This part carries a robot's gripper hand on its wrist and turns without end. Heights run from the outside of the hand's back, positive toward the fingers.

- Hand: back wall from 0 to 3 with a Ø17.5 hole; four M2.5 screws on Ø24.4 come through it from outside. Moving racks begin at 6.4.
- Wrist: two 15 × 28 × 7 ball bearings with a 0.3 shim between their outer rings, from −24 to −9.7, to be clamped endwise.
- Gear: bore 15, from −31 to −24, on a 3 × 3 × 6 key, then a shim and a DIN 471 circlip. The shim is nominally 0.3, picked in steps of 0.02 to take up the end float and press the bearings' inner rings 0.02 further together.
- A Ø6 grip shaft runs through the middle. Its 13 × 5 bearing sits at the finger end, and its coupling starts at −33.7.

Worst loads are 25 N sideways at height 110, and 1.9 N m of twist. Clean laboratory air; 300 a year.

Bearings and shaft set the sizes, not strength. At the bearing shoulder, 25 N × 120 mm on a Ø15 section with a 7 bore gives 3,000/316 = 9.5 MPa.

I turn it from 303 stainless, which needs no plating that would spoil the fits. The bearing seat is ground to 14.99. A neck of Ø17.47 centres the hand and forms the 1.2 mm shoulder against which circlip and shim clamp the bearings through the gear.

The flange, Ø30 × 3, lies inside the hand with four M2.5 threads. It ends at 6, short of the racks by 0.4. A pocket of Ø13.02 × 5 in its face takes the grip shaft's bearing, with room for retaining compound. A Ø11 relief behind it keeps the inner ring free.

The 7 bore clears the grip shaft by 0.5 a side. The keyway is 1.8 deep, and the rear end stops 0.3 before the coupling.

CAD program (build123d, mm):

```python
"""Spindle."""

import math
from build123d import *

SLIP = 0.03
BOND = 0.02
LEAD_IN = 0.4
DRILL_POINT = 0.3  # height of a 118 degree point, in diameters
SHAFT_D = 6


def circle_of(count, diameter, first=0):
    return [(diameter / 2 * math.cos(a), diameter / 2 * math.sin(a)) for a in (math.radians(first + 360 * k / count) for k in range(count))]


WRIST_FRONT = 44
WRIST_END_T = 5
WRIST_LUG_H = 11
BASE_FACE = WRIST_FRONT - WRIST_END_T
BASE_TOP = BASE_FACE - WRIST_LUG_H
TWIST_BEARING, GRIP_BEARING = (15, 28, 7), (SHAFT_D, 13, 5)  # 6902 and 686
TWIST_SHIM_T = 0.3
TWIST_PAIR = 2 * TWIST_BEARING[2] + TWIST_SHIM_T  # the shim lies between the outer rings, so the pair is set back to back
GEAR_W = 5
GEAR_HUB_L = 2
GEAR_Z = BASE_TOP - GEAR_HUB_L - GEAR_W
KEY_W, KEY_L, KEY_DEPTH = 3, 6, 1.8  # DIN 6885 A
CIRCLIP_GROOVE = 14.3
CIRCLIP_T = 1
SHIM_T = 0.3
HAND_Z = 52
SPINDLE_NECK, SPINDLE_BORE, SPINDLE_FLANGE_D, SPINDLE_FLANGE_T = 17.5, 7, 30, 3
SPINDLE_TOP = GEAR_Z - 2.4 - HAND_Z
SPINDLE_HOLES = circle_of(4, 24.4, 45)
HAND_BACK = 3
DOWN = (Align.CENTER, Align.CENTER, Align.MAX)


def level(z):
    return Plane.XY.offset(z)


def holes(face, points, d, depth, pointed=False):
    with Locations(face), Locations(*points):
        Cylinder(d / 2, depth, align=DOWN, mode=Mode.SUBTRACT)
        if pointed:
            with Locations((0, 0, -depth)):
                Cone(0, d / 2, DRILL_POINT * d, align=DOWN, mode=Mode.SUBTRACT)


def turned(*outline):
    """The half section through the z axis, from (diameter, z) corners; a third number chamfers that corner."""
    with BuildSketch(Plane.XZ) as section:
        Polygon(*[(p[0] / 2, p[1]) for p in outline], align=None)
        for d, z, size in (p for p in outline if len(p) == 3):
            chamfer(section.vertices().sort_by_distance((d / 2, z, 0))[0], size)
    return section.sketch


FLANGE_FACE = HAND_BACK + SPINDLE_FLANGE_T
SPINDLE_SHOULDER, GEAR_FACE = BASE_TOP + TWIST_PAIR - HAND_Z, GEAR_Z - HAND_Z
KEY_Z = GEAR_FACE + (GEAR_W + GEAR_HUB_L) / 2
SPINDLE_D = TWIST_BEARING[0] - 0.01
CIRCLIP_Z = GEAR_FACE - SHIM_T - CIRCLIP_T


def spindle_outline(stock=0):
    """The stock is what the lathe leaves on the bearing seat for grinding."""
    d, groove_end, neck, bore, floor = SPINDLE_D + 2 * stock, CIRCLIP_Z + CIRCLIP_T + 0.1, SPINDLE_NECK - SLIP, GRIP_BEARING[1] + BOND, FLANGE_FACE - GRIP_BEARING[2]
    return [(SPINDLE_BORE, SPINDLE_TOP), (d, SPINDLE_TOP, LEAD_IN + stock), (d, CIRCLIP_Z), (CIRCLIP_GROOVE, CIRCLIP_Z), (CIRCLIP_GROOVE, groove_end), (d, groove_end),
            (d, SPINDLE_SHOULDER), (neck, SPINDLE_SHOULDER, 0.2), (neck, HAND_BACK), (SPINDLE_FLANGE_D, HAND_BACK, 0.2), (SPINDLE_FLANGE_D, FLANGE_FACE, 0.2),
            (bore, FLANGE_FACE, 0.3), (bore, floor), (11, floor), (11, floor - 0.5), (SPINDLE_BORE, floor - 0.5)]


with BuildPart() as spindle:
    revolve(turned(*spindle_outline()), Axis.Z)
    holes(level(FLANGE_FACE), SPINDLE_HOLES, 2.5, SPINDLE_FLANGE_T)
    with BuildSketch(Plane.YZ.offset(TWIST_BEARING[0] / 2 - KEY_DEPTH)), Locations((0, KEY_Z)):
        SlotOverall(KEY_L, KEY_W, rotation=90)
    extrude(amount=KEY_DEPTH, mode=Mode.SUBTRACT)

result = spindle.part
```
